The hand lever of a bench press ends in a shoulder 15 mm across with an M12 stud 31 mm long standing on it, and needs a handle there for some 600 pulls a day. Upright, the shoulder is 257.5 mm above the bench and nothing may stand higher than 380 mm; the middle of the hand should come 41.5 mm above the shoulder, where it pulls sideways with about 40 N in use and 200 N at worst. Hands in laboratory gloves hold it, it is wiped with cleaning fluid, and 300 a year are wanted.

I turn the grip from black acetal bar. It is smooth to hold, cleans easily and is strong enough to be tapped directly, so no metal insert is needed. A mould would not pay at 300 a year.

The length is 83 mm, which puts the middle of the hand at the wanted 41.5 mm and the top at 340.5 mm above the bench. The diameter grows from 21 mm at the foot to 24 mm at 36 mm up and then stays the same, so the hand is less likely to slip off the free end. The top edge is rounded by 3 mm for the palm.

The M12 thread is 34 mm deep, so the 31 mm stud does not reach its end and the foot closes on the lever's shoulder. A 200 N pull presses the plastic against the stud's threads with about 5 MPa, far below what acetal bears. At the foot 4.5 mm of wall is left round the thread.

CAD program (FreeCAD, mm):

```python
"""Grip."""

import math

import FreeCAD as App
import Part
from FreeCAD import Vector

EDGE = 0.5
DRILL_POINT = 118
GRIP_THREAD = 12
GRIP_TAPPED = 34
GRIP_L = 83
GRIP_D = 24
GRIP_FOOT_D = 21
GRIP_TAPER = 36
GRIP_R = 3
COARSE = {4: 0.7, 6: 1, 8: 1.25, 10: 1.5, 12: 1.75, 14: 2, 16: 2}
UP = Vector(0, 0, 1)


def outline(points):
    corners = [Vector(p[0] / 2, 0, p[1]) for p in points]
    path = []
    for k, (point, corner) in enumerate(zip(points, corners)):
        if len(point) > 2:
            for other in (corners[k - 1], corners[(k + 1) % len(corners)]):
                path.append(corner + (other - corner).normalize() * point[2])
        else:
            path.append(corner)
    return Part.Face(Part.makePolygon(path + path[:1]))


def step(d, start, end):
    return [(d, start), (d, end)]


def point(d, depth):
    """The cone that a drill leaves beyond its full diameter."""
    return [(0, depth + d / 2 / math.tan(math.radians(DRILL_POINT / 2)))]


def drilled(d, depth):
    """A blind coarse thread is drilled three pitches deeper."""
    return depth + round(3 * COARSE[d])


def tapped(d, depth, start=0):
    core = round(d - COARSE[d] + 0.001, 1)
    return step(d, start, depth) + step(core, depth, drilled(d, depth)) + point(core, drilled(d, depth))


def bore(part, points):
    """Cuts a hole of that outline, (diameter, depth), into the part."""
    closed = [(0, points[0][1]), *points]
    return part.cut(outline(closed).revolve(Vector(0, 0, 0), UP, 360))


profile = outline([(0, 0), (GRIP_FOOT_D, 0, EDGE), *step(GRIP_D, GRIP_TAPER, GRIP_L), (0, GRIP_L)])
grip = profile.revolve(Vector(0, 0, 0), UP, 360)
top = [e for e in grip.Edges if abs(e.CenterOfMass.z - GRIP_L) < 0.01]
grip = grip.makeFillet(GRIP_R, top)
grip = bore(grip, tapped(GRIP_THREAD, GRIP_TAPPED))

result = grip
Part.show(result)
```
